Floor of a 295 kg wheeled cabinet. Datum: x rearward from the door's edge, y from the middle, heights from the floor.

- Front wheels: stub axles with welded bosses 40 mm across, centred at x 75, height 100, from y 170 to 229.5 on both sides.
- Rear castors: mounting face at height 95, centred at (850, ±222), four M8 screws on 72 x 54.
- Six frame posts, 40 mm square, are welded on top at (160, ±200), (340, ±242) and (885, ±242).
- Skins: up to x 188 they stand on the plate, outer faces y ±226; then inner faces ±281.5 to x 200, ±300.5 from x 258, rear x 943.5; welded on. The door bows 35 forward between y ±228.
- Door and side panels locate on 6 mm pins at (-5, ±100), (397, ±272) and (796, ±272).
- Two M12 eye bolts at (22, ±155); two M6 earth screws at (270, -140) and (270, -90).
- A chiller stands on it behind x 446 and draws air through the floor.
- Ahead of the chiller, 220 V terminals hang over the floor between x 210 and 280, the lowest at height 153.
- 200 a year.

One flat plate can be axle carrier, castor mount and welding jig at once, so I laser-cut it from 10 mm S235, which welds readily to posts and skins. Ten millimetres puts its mid-plane at height 100, level with the axles. Each boss therefore sits in a notch 40.4 wide and 56 deep and is welded along both flanks, on its centre line. A laser cut can come out 0.2 mm narrow, and a notch of 40 would then keep the 40 mm boss out; 40.4 leaves it at least 0.2 mm of play. The same thickness gives the castors' M8 threads eight turns, so no nuts are needed on top.

The pin holes are reamed to 5.97 mm for a press fit, because they decide how door and panels line up. They are finished in a jig with the threads.

For air I cut fourteen slots of 220 x 10 ahead of the chiller and nineteen of 36 x 10 along each side of it, about 440 cm² in all. Their corners have a 4 mm radius, and the bars between them are 10 mm wide. The front edge is curved to follow the door.

The slots are this narrow because the lowest 220 V terminals hang only 58 mm above the plate's underside. A housing for live parts must keep out a ball of 12.5 mm and a test finger of 12 mm, and a slot of 10 mm stops both. Slots of 30 and 36 mm would let a hand in. They would need steel mesh under them, one more piece to fit, and it would leave hardly more air: about 450 of their 570 cm².

The part in build123d (millimetres):

```python
"""Base plate."""

import math
from functools import cache
from build123d import *

sheet = 1.5
tower_half = 283
tower_depth = 200
body_half, corner_x, body_end = 302, 258, 945
panel_x = (277, 916)
base_z = 95
base_top = 105
door_apex = -64
door_r = 760
arch_x = 187
house_y = 226
panel_pin_inset = 120
panel_pin_y = 272
door_pins = [(-5, s * 100) for s in (-1, 1)]
vent_w = 10  # keeps fingers from the live terminals above
floor_vents = [(215, 435, y, y + vent_w) for y in range(-65, 196, 20)] + [(x, x + vent_w, y, y + 36) for x in range(412, 773, 20) for y in (-262, 226)]
front_eye = (22, 155)
wheel_x = 75
notch_half = 20.2  # the axle's boss of 40, with 0.2 of play on each side
caster_at = (850, 222)
caster_bolts = [(a * 36, b * 27) for a in (-1, 1) for b in (-1, 1)]
earth_at, bond_at = (270, -140), (270, -90)  # the supply's earth, and that of the loose panels
CLEAR = {3: 3.4, 4: 4.5, 5: 5.5, 6: 6.6, 8: 9, 10: 11, 12: 13}
X = (1, 0, 0)
Y = (0, 1, 0)
Z = (0, 0, 1)
ADD = Mode.ADD
CUT = Mode.SUBTRACT
FOOT = (Align.CENTER, Align.CENTER, Align.MIN)


def at_z(z, points):
    return [(x, y, z) for x, y in points]


def shifted(points, dx, dy):
    return [(x + dx, y + dy) for x, y in points]


def both(half):
    """A closed outline from its half at positive second coordinates."""
    return [*half, *((p[0], -p[1], *p[2:]) for p in reversed(half) if p[1])]


def toward(point, way, x_dir=None):
    """A place at point whose z axis lies along way."""
    return Location(Plane(origin=point, x_dir=x_dir or (Y if abs(Vector(way).normalized().X) > 0.99 else Vector(X) - Vector(way).normalized() * Vector(way).normalized().X), z_dir=way))


def path(points, closed):
    """Lines through points (x, y), with an arc at each (x, y, radius)."""
    corners, runs = [Vector(p[0], p[1]) for p in points], []
    for k, p in enumerate(corners):
        r = points[k][2] if len(points[k]) > 2 else 0
        if not r:
            runs.append((p, None, p))
            continue
        a, b = (corners[k - 1] - p).normalized(), (corners[(k + 1) % len(corners)] - p).normalized()
        half = math.acos(a.dot(b)) / 2
        runs.append((p + a * (r / math.tan(half)), p + (a + b).normalized() * (r / math.sin(half) - r), p + b * (r / math.tan(half))))
    edges = []
    for k, (start, middle, end) in enumerate(runs):
        if middle is not None:
            edges.append(Edge.make_three_point_arc(start, middle, end))
        if (closed or k + 1 < len(runs)) and (runs[(k + 1) % len(runs)][0] - end).length > 1e-6:
            edges.append(Edge.make_line(end, runs[(k + 1) % len(runs)][0]))
    return edges


def outline(points, holes=()):
    """A sketch inside points, less round holes (x, y, diameter)."""
    return Face(Wire(path(points, True)), [Wire.make_circle(d / 2, Plane((x, y, 0))) for x, y, d in holes])


def rect(x0, x1, y0, y1, r=0):
    return outline([(x0, y0, r), (x1, y0, r), (x1, y1, r), (x0, y1, r)])


def prism(sketch, axis, a, b, mode=ADD):
    """Extrudes from a to b along an axis; the sketch is (x, y) for Z, (x, z) for Y and (y, z) for X."""
    plane = {Z: Plane.XY.offset(a), Y: Plane.XZ.offset(-a), X: Plane.YZ.offset(a)}[axis]
    extrude(plane * sketch, amount=b - a, dir=axis, mode=mode)


def block(x0, x1, y0, y1, z0, z1, mode=ADD):
    with Locations(((x0 + x1) / 2, (y0 + y1) / 2, (z0 + z1) / 2)):
        Box(abs(x1 - x0), abs(y1 - y0), abs(z1 - z0), mode=mode)


def rods(points, way, d, length, mode=ADD):
    with Locations(*(toward(p, way) for p in points)):
        Cylinder(d / 2, length, align=FOOT, mode=mode)


def holes(points, way, d, depth):
    rods(points, way, d, depth, CUT)


inner_half, tower_inner, inner_end = body_half - sheet, tower_half - sheet, body_end - sheet
panel_mid, panel_half = sum(panel_x) / 2, (panel_x[1] - panel_x[0]) / 2
panel_pins = [(panel_mid + a * (panel_half - panel_pin_inset), s * panel_pin_y) for s in (-1, 1) for a in (-1, 1)]


@cache
def make_base_plate():
    with BuildPart() as p:
        prism(outline(both([(door_apex + 4, 0, door_r - 20), (3, house_y), (arch_x + sheet, house_y), (arch_x + sheet, tower_inner), (tower_depth + 1, tower_inner), (corner_x + 1, inner_half), (inner_end, inner_half, 3)])), Z, base_z, base_top)
        for s in (-1, 1):
            block(wheel_x - notch_half, wheel_x + notch_half, s * (house_y - 56), s * house_y, base_z, base_top, CUT)
            holes(at_z(base_z, shifted(caster_bolts, caster_at[0], s * caster_at[1])), Z, 8, 10)
            holes([(front_eye[0], s * front_eye[1], base_z)], Z, CLEAR[12], 10)
        holes(at_z(base_z, door_pins + panel_pins), Z, 5.97, 10)
        holes(at_z(base_z, [earth_at, bond_at]), Z, 6, 10)
        for vent in floor_vents:
            prism(rect(*vent, 4), Z, base_z, base_top, CUT)
    return p.part


result = make_base_plate()
```
